A belt pulley inside a floor robot turns a side brush underneath through this spindle, at 109 rpm and about 4 mN m. Heights are from the floor. It runs in a fixed post, whose bore widens from 5.9 mm at 50.3 to 6.6 mm at 14.8, where a recess opens downward. The pulley rests at 50.5 with a socket 3.2 mm deep, 5.6 mm round with flats 4.4 mm apart; a 2.6 x 8 mm screw holds it from above, its head at 55.1. From below the customer pushes on the brush: it seats at 6.5, with a 4.8 mm square peg up to 12.5 that must fit in any of four positions. Two opposite barbs on the peg, 2 mm wide, reach 2.9 mm from the axis at 11.4 to 11.6. The brush leaves a 14 mm bowl round the spindle. Hair and dust are about; 400,000 a year.

Since the post is itself the bearing, the spindle is moulded in acetal, which runs on the plastic post with a little grease. It tapers from 5.6 mm at the top to 6.35 mm at the collar. That matches the post's taper and keeps about 0.3 mm of play along the whole length.

- The lower body, 9.2 mm at its foot, forms a collar at 14.6 mm. Collar and pulley each leave 0.2 mm to the post.
- A 5 mm square socket, 6.4 mm deep, takes the peg. All four walls have a window, so the barbs click in whichever way the brush is turned.
- The top has flats 4.2 mm apart to drive the pulley, and a 9 mm pilot hole for the screw.
- A long core from below hollows the stem to walls of about 1.5 mm, so that it cools evenly and stays straight.

CAD program (FreeCAD, mm):

```python
"""Brush spindle."""

import FreeCAD as App
import Part
from FreeCAD import Vector
from math import radians, sqrt, tan

DRAFT = 1
CORE_DRAFT = 0.6
PILOT_D = 2
PLAY = 0.2
LEAD_IN = 0.3
RECESS_Z = 14.8
BRUSH_POST_Z = 50.3
SPINDLE_D = 5.6
SPINDLE_FLATS = 4.2
SPINDLE_Z = 6.5
SOCKET = 5
DETENT_Z = 10.9
DETENT_W = 2
PULLEY_Z = BRUSH_POST_Z + PLAY
PULLEY_SOCKET = 3.2


def lean(height, angle=DRAFT):
    """How far a drafted wall moves over its height."""
    return height * tan(radians(angle))


def boss(d, tip, root, draft=DRAFT):
    """A drafted round boss or core pin, d across at its tip and wider at its root."""
    radii = d / 2 + lean(abs(tip - root), draft), d / 2
    return Part.makeCone(*(radii if tip > root else radii[::-1]), abs(tip - root), Vector(0, 0, min(tip, root)))


def pilot(mouth, end):
    return boss(PILOT_D - 0.1, end, mouth, CORE_DRAFT)


def spindle_end(z, grow=0):
    r = (SPINDLE_D - 0.2 + grow) / 2
    y = (SPINDLE_FLATS + grow) / 2
    x = sqrt(r**2 - y**2)
    return Part.Wire([
        Part.Arc(Vector(x, -y, z), Vector(r, 0, z), Vector(x, y, z)).toShape(),
        Part.makeLine(Vector(x, y, z), Vector(-x, y, z)),
        Part.Arc(Vector(-x, y, z), Vector(-r, 0, z), Vector(-x, -y, z)).toShape(),
        Part.makeLine(Vector(-x, -y, z), Vector(x, -y, z)),
    ])


def square_peg(size, root, tip):
    """The 5 mm square by which a brush pushes into its spindle."""
    sections = []
    for z in (root, tip):
        half = size / 2 - lean(z - SPINDLE_Z, CORE_DRAFT)
        c = 1.7
        mid = c + (half - c) / sqrt(2)
        side = Part.makeLine(Vector(half, -c, z), Vector(half, c, z))
        corner = Part.Arc(Vector(half, c, z), Vector(mid, mid, z), Vector(c, half, z)).toShape()
        edges = []
        for angle in (0, 90, 180, 270):
            edges += [e.rotated(Vector(0, 0, 0), Vector(0, 0, 1), angle) for e in (side, corner)]
        sections.append(Part.Wire(edges))
    return Part.makeLoft(sections, True, True)


def detent_windows():
    """Through all four walls of the spindle's socket, so that the brush clicks in whichever way it fits."""
    length = 25
    sections = []
    for along in (0, length):
        x = SOCKET / 2 - 0.3 + along
        y = (DETENT_W + 0.6) / 2 + lean(along)
        low = DETENT_Z - lean(along)
        high = DETENT_Z + 1.8 + lean(along)
        sections.append(Part.makePolygon([
            Vector(x, -y, low), Vector(x, y, low), Vector(x, y, high), Vector(x, -y, high), Vector(x, -y, low),
        ]))
    window = Part.makeLoft(sections, True, True)
    return [window.rotated(Vector(0, 0, 0), Vector(0, 0, 1), angle) for angle in (0, 90, 180, 270)]


collar, top = RECESS_Z - PLAY, PULLEY_Z + PULLEY_SOCKET

# The end that drives the pulley, drafted, with a lead-in at its top
end = Part.makeLoft([
    spindle_end(PULLEY_Z),
    spindle_end(top - LEAD_IN, -2 * lean(PULLEY_SOCKET - LEAD_IN, CORE_DRAFT)),
    spindle_end(top, -2 * (lean(PULLEY_SOCKET, CORE_DRAFT) + LEAD_IN)),
], True, True)

spindle = boss(9.2, SPINDLE_Z, collar)
spindle = spindle.fuse(boss(SPINDLE_D, PULLEY_Z, collar, CORE_DRAFT))
spindle = spindle.fuse(end)
spindle = spindle.cut(square_peg(SOCKET, SPINDLE_Z, SPINDLE_Z + 6.4))
for window in detent_windows():
    spindle = spindle.cut(window)
spindle = spindle.cut(boss(2.8, top - 9, SPINDLE_Z + 6, CORE_DRAFT))
spindle = spindle.cut(pilot(top, top - 9))

result = spindle
Part.show(result)
```
